- Carries three position sensors and a cable distributor along the side of a 1,040 mm linear slide. Each must be movable along it.
- Datum: the base's side face (y 0, outward), mid-length (x 0), machine bed (z 0), in mm.
- Base: a slot at z 18.5 holds M3 nuts for M3 × 6 button screws, heads 5.7 wide and 1.65 high.
- Sensor brackets bolt to the outer face with M3 screws at z 27, into nuts 5.5 across flats and 2.4 thick. They hold the sensing slot 12.5 out from that face. The flag that passes through it runs at y 21.
- Sensors at x −416, −356 and 322; distributor up to x 504.
- Two leads, 2.5 thick, run lengthwise behind the brackets.
- The flag's arm passes above at z 50.
- Light loads, dust. 500 a year.

Sensors that can stand anywhere need a slot along the whole length, which an extrusion gives for nothing. The rail is 6063-T6, sawn to 1,040 mm, drilled and anodised dark.

The flag at y 21 and the 12.5 mm of the brackets fix its depth at 8.5 mm. Two channels lie one above the other in an 18 mm height. The upper one, at z 27, is 5.7 mm high inside and keeps the M3 nuts from turning.

The lower one serves twice. Its 1.8 mm back takes the four fixing screws, 330 mm apart, and the leads run over their heads. It is 5.2 mm deep inside, so 3.5 mm remain over a head for a 2.5 mm lead. At 6.4 mm high it takes two leads side by side.

Counterbores 6 mm wide cut the lips open at each screw, because the 3.4 mm mouth would not pass a head.

The model, in OpenSCAD:

```openscad
// Sensor rail.

$fn = 96;
eps = 0.01;

CLEAR = 3.4;  // M3
SINK = 6;
LENGTH = 1040;
SLOT_Z = 18.5;
SLOT_HEIGHT = 5.7;
TRACK_DEPTH = 8.5;
TRACK_FOOT = 13.6;
TRACK_HEIGHT = 18;
TRACK_BACK = 1.8;
TRACK_LIP = 1.5;
TRACK_MOUTH = 3.4;
TRACK_NUT_Z = 27;
TRACK_LEAD_ROOM = 6.4;
TRACK_SCREW_PITCH = 330;
TRACK_SCREWS = 4;
TRACK_ROUND = 0.4;

function row(count, pitch) = [for (k = [0 : count - 1]) (k - (count - 1) / 2) * pitch];

TRACK_SCREW_XS = row(TRACK_SCREWS, TRACK_SCREW_PITCH);

// Rounds every corner, inner and outer.
module rounded(r) {
    offset(r = r) offset(r = -2 * r) offset(delta = r) children();
}

module channel(z, room) {
    translate([TRACK_BACK, z - room / 2])
        square([TRACK_DEPTH - TRACK_LIP - TRACK_BACK, room]);
    translate([TRACK_BACK + eps, z - TRACK_MOUTH / 2])
        square([TRACK_DEPTH - TRACK_BACK + 1, TRACK_MOUTH]);
}

// The extruded section (y, z): a channel for the leads below, a nut slot above.
module sensor_rail_section() {
    rounded(TRACK_ROUND)
        difference() {
            translate([0, TRACK_FOOT]) square([TRACK_DEPTH, TRACK_HEIGHT]);
            channel(SLOT_Z, TRACK_LEAD_ROOM);
            channel(TRACK_NUT_Z, SLOT_HEIGHT);
        }
}

// Counterbored screw hole, down from z = 0.
module screw_hole() {
    sink_depth = TRACK_DEPTH - TRACK_BACK - 1;
    translate([0, 0, -TRACK_DEPTH - eps]) cylinder(d = CLEAR, h = TRACK_DEPTH + 2 * eps);
    translate([0, 0, -sink_depth]) cylinder(d = SINK, h = sink_depth + eps);
}

difference() {
    rotate([90, 0, 90])
        linear_extrude(height = LENGTH, center = true)
            sensor_rail_section();
    for (x = TRACK_SCREW_XS)
        translate([x, TRACK_DEPTH, SLOT_Z]) rotate([-90, 0, 0]) screw_hole();
}
```
